A cable chain, 116 wide and 50 high, follows the robot along its floor track. Its lower run needs something to lie in and be guided by.

All lengths count from the bed's near end, and widths from the track's centreline. The chain's middle is 400 out. Its fixed end is at 780, held by a clamp 120 wide with two M6 screws at 800, 102 apart, that need nuts below. With the robot at the far end, the lower run lies flat as far as 3,338.

Support comes from sleepers 120 wide, with tops 20 above the floor, at 1,113, 2,167 and 3,220. Beam covers reach 326 out and anchor bolts begin at 480.

The chain drags lightly to and fro, drinks drip in, and somebody will step on it: allow 800 N anywhere. Yearly need: 1,500.

The chain needs a flat floor and two low sides, which is exactly a standard channel. I use cold-rolled S235, 130 × 40 × 3 mm, sawn to length, with no bending of our own.

Inside it is 124 mm wide, which leaves 2 mm on either side of the clamp and 4 mm beside the chain. The 40 mm sides guide most of the chain's height and stiffen the floor.

It runs from 750 to 3,370, so it starts 30 mm before the fixed end and still carries the lower run when the robot is furthest away.

The worst step is on the near end, 303 mm beyond the first sleeper's edge. In the middle of the trough it gives 800 × 303 / 2,631 = 92 MPa at the top of the sides, against a yield of 235 MPa. On one side alone, about half the section carries it: 800 × 303 / 1,315 = 184 MPa. A 2 mm wall would bend there, at 800 × 303 / 897 = 270 MPa. The chain lies 1 mm higher than it would on 2 mm, so I ask the designer of the arm that tows it to raise its seat by 1 mm.

Two 6.6 mm holes take the clamp's screws, with room for their nuts in the 20 mm under the trough. It is welded to the three sleepers and painted with the bed.

CAD program (OpenSCAD, mm):

```openscad
// Chain trough. x counts from the track's centreline, with the chain on the minus side; y = 0 lies 950 from the bed's near end, and z = 0 on the sleepers' tops.

$fn = 96;

CLEARANCE = 6.6;  // M6
CHAIN_X = -400;
CHAIN = [116, 50];
CHAIN_ANCHOR = -170;
TROUGH = [130, 40, 3];  // cold-rolled channel; its wall bears a step on one side of the near end
TROUGH_Y = [-200, 2420];
eps = 1;

wide = TROUGH[0];
high = TROUGH[1];
wall = TROUGH[2];
length = TROUGH_Y[1] - TROUGH_Y[0];

module chain_screws(end) {
    for (side = [-1, 1])
        translate([CHAIN_X + side * (CHAIN[0] / 2 - 7), end + 20, -eps])
            cylinder(d = CLEARANCE, h = wall + 2 * eps);
}

module trough() {
    difference() {
        translate([CHAIN_X - wide / 2, TROUGH_Y[0], 0])
            cube([wide, length, high]);
        translate([CHAIN_X - wide / 2 + wall, TROUGH_Y[0] - eps, wall])
            cube([wide - 2 * wall, length + 2 * eps, high]);
        chain_screws(CHAIN_ANCHOR);
    }
}

trough();
```
